- Right side frame of a tilting mist cannon. Datum: tilt axis; x along the jet, z up. "Right" is the vehicle's: this frame lies at +y, on the left as one looks along the jet. Inner parts end 63 mm from the centreline; the turret's shell begins at 73.5.
- Tilt pin: 10 mm, flanged, M3 at (0, ±11.5).
- Actuator's cross rod: M5 at (-120, 175), 340 N away from the jet and upward, 34 to 35° above the jet's line.
- Fan bracket: M4 at (55, 165), (55, 219). Tray: M4 at (80, 119), (122, 119).
- Barrel: press-in standoffs, 7.1 mm, at (183, 196), (343, 196). They point outward, since the barrel goes over the frame from x = 143 on; its inner walls are 75 and 73 mm from the centreline at these screws.
- Side lamp: M3 at (18, 38), (32, 90); light at (54, 73) shines outward, from a module of 18 × 16 mm that stands in the sheet.
- Hood: underside at z = 261.4 over x = -70 and 249.5 over x = 120; M4 screws there, 50 mm from the centreline.
- The fan draws air at (13, 192) from outside the frame.
- Wet. 150 a year.

All these fixings lie in one plane except the hood's, so one flat sheet with one folded lip does the job. I take 3 mm 5052, laser-cut and anodised; 3 mm takes the small M3 threads and grips the standoffs.

The lip is 24 mm wide, folded inward along the hood's slope of 1 in 16, and holds M4 clinch nuts near its middle.

The sheet narrows to a neck at the tilt pin, which keeps it inside the shell, and reaches forward as a slim arm to the front barrel screw. A large window beside the fan's mouth lets air in. Below it stays a strip about 19 mm wide that runs nearly in line with the actuator's push: 340 N / (19 × 3) = 6 MPa. The push passes up to 6.3 mm off the strip's middle at its narrow end, so bending adds 340 × 6.3 / (3 × 19² / 6) = 12 MPa. That makes 18 MPa, and 5052-H32 yields at 130 MPa or more. A smaller window takes in the lamp's module.

The pin's hole is reamed, since it sets the tilt axis; the holes for screws that pass through have normal clearance.

The model, in build123d:

```python
"""Right cheek."""

import math
from build123d import *

CLEAR = {3: 3.4, 4: 4.5, 5: 5.5, 6: 6.6, 8: 9}  # ISO 273 medium
CLINCH = {3: (4.2, 6.3, 1.5), 4: (5.4, 7.9, 2), 5: (6.4, 8.7, 2), 6: (8.7, 11, 4)}  # self-clinching nuts: hole, body and height
LEAD_IN = 0.5  # chamfer at the mouth of a close bore
TILT_PIN_D = 10
CHEEK_Y, CHEEK_T = 63, 3
CHEEK = [(138, 210), (355, 208), (355, 184), (138, 166), (138, 101), (37, 22), (16, -20), (-24, -18), (-34, 38), (-25, 104), (-134, 160), (-134, 190)]
CHEEK_TOP_X, CHEEK_LIP = (-90, 138), 24
CHEEK_WINDOW = [(-92, 160), (0, 118), (36, 118), (36, 228), (-74, 234), (-100, 190)]
LENS_SCREWS = [(18, 38), (32, 90)]
LENS_WINDOW = [(28, 48), (44, 48), (92, 86), (42, 86)]
PIN_SCREWS = [(0, -11.5), (0, 11.5)]
TRUNNION = (-120, 175)
SPINE_SCREWS = [(80, 119), (122, 119)]
FAN_PLATE_SCREWS = [(55, 165), (55, 219)]
BARREL_SCREWS = [(183, 196), (343, 196)]
POST_D = 7.1
HOOD_T = 1
HOOD_FALL = 1 / 16
HOOD_RIDGE = (-192, 445)
HOOD_REAR_Z = 270
HOOD_SCREW_X, HOOD_SCREW_Y = (-70, 120), 50
ON = (Align.CENTER, Align.CENTER, Align.MIN)
UNDER = (Align.CENTER, Align.CENTER, Align.MAX)
X = Vector(1, 0, 0)
Y = Vector(0, 1, 0)


def side(y):
    """A sketch plane for (x, z), facing -y."""
    return Plane((0, y, 0), X, -Y)


def outline(plane, points, r=0):
    """A sketch of one polygon, with its corners rounded."""
    with BuildSketch(plane) as sketch:
        Polygon(*points, align=None)
        if r:
            fillet(sketch.vertices(), r)
    return sketch.sketch


def window(plane, points, r, depth):
    """Cuts a polygon through what lies within depth of the plane."""
    extrude(outline(plane, points, r), depth, both=True, mode=Mode.SUBTRACT)


def holes(plane, spots, d, depth, way=-1):
    """Cuts round holes from the plane, against its normal unless way is 1."""
    with Locations(*[plane.location * Pos(*spot) for spot in spots]):
        Cylinder(d / 2, depth, align=UNDER if way < 0 else ON, mode=Mode.SUBTRACT)


def close_bores(plane, spots, d, depth, way=-1):
    """Reamed holes with a lead-in at the plane."""
    holes(plane, spots, d, depth, way)
    with Locations(*[plane.location * Pos(*spot) for spot in spots]):
        Cone(d / 2 + way * LEAD_IN, d / 2 - way * LEAD_IN, 2 * LEAD_IN, align=UNDER if way < 0 else ON, mode=Mode.SUBTRACT)


def fold(t, outside, *walls):
    """Sheet metal from the flat faces of its skin. Walls that share an edge meet in a bend whose inner radius is t; outside is where the first one faces."""
    walls, bends = [[Vector(p) for p in wall] for wall in walls], []
    normal = lambda w: sum((a.cross(b) for a, b in zip(w, w[1:] + w[:1])), Vector()).normalized()
    edge = lambda w, p, q: next((k for k in range(len(w)) if (w[k - 1] - p).length + (w[k] - q).length < 1e-6), None)
    if normal(walls[0]).dot(outside) < 0:
        walls[0].reverse()
    for n, child in enumerate(walls):
        for parent in walls[:n]:
            for k in range(len(parent)):
                if edge(child, parent[k - 1], parent[k]) is not None:
                    child.reverse()
                if (j := edge(child, parent[k], parent[k - 1])) is not None:
                    bends.append((parent, k, child, j))
    with BuildPart() as sheet:
        for a, k, b, j in bends:
            na, nb, along = normal(a), normal(b), (a[k] - a[k - 1]).normalized()
            angle, convex = na.get_angle(nb), nb.cross(-along).dot(na) < 0
            r = 2 * t if convex else t
            back = r * math.tan(math.radians(angle / 2))
            for wall, i, inward in ((a, k, na.cross(along)), (b, j, nb.cross(-along))):  # each wall ends where the bend begins
                for end, beyond in ((i - 1, i - 2), (i, (i + 1) % len(wall))):
                    run = wall[beyond] - wall[end]
                    wall[end] = wall[end] + run * (back / run.dot(inward))
            p = a[k - 1] + along * max(0, (b[j] - a[k - 1]).dot(along))
            q = a[k] + along * min(0, (b[j - 1] - a[k]).dot(along))
            revolve(Face(Wire.make_polygon([p, q, q - na * t, p - na * t])), Axis(p + na * (-r if convex else r), na.cross(nb)), angle)
        for wall in walls:
            extrude(Face(Wire.make_polygon(wall)), t, dir=-normal(wall))
    return sheet.part


def hood_top(x):
    return HOOD_REAR_Z - (x - HOOD_RIDGE[0]) * HOOD_FALL


def hood_seat(x, out=0):
    """The plane of the hood's inside at a screw, or of its outside."""
    return Plane((x, 0, hood_top(x)), Vector(1, 0, -HOOD_FALL), Vector(HOOD_FALL, 0, 1)).offset(0 if out else -HOOD_T)


s = 1

y = s * (CHEEK_Y + CHEEK_T)
top, face = [(x, hood_top(x) - HOOD_T * math.hypot(1, HOOD_FALL)) for x in CHEEK_TOP_X], side(y)
with BuildPart() as part:
    add(fold(CHEEK_T, s * Y, [(x, y, z) for x, z in CHEEK + top], [(x, y, z) for x, z in top] + [(x, y - s * CHEEK_LIP, z) for x, z in top[::-1]]))
    window(face, CHEEK_WINDOW, 6, CHEEK_T)
    window(face, LENS_WINDOW, 3, CHEEK_T)
    close_bores(face, [(0, 0)], TILT_PIN_D, CHEEK_T, s)
    for spots, d in ((BARREL_SCREWS, POST_D), (PIN_SCREWS + LENS_SCREWS, 3), (FAN_PLATE_SCREWS + SPINE_SCREWS, CLEAR[4]), ([TRUNNION], CLEAR[5])):
        holes(face, spots, d, CHEEK_T, s)
    for x in HOOD_SCREW_X:
        holes(hood_seat(x), [(0, s * HOOD_SCREW_Y)], CLINCH[4][0], CHEEK_T)

result = part.part
```
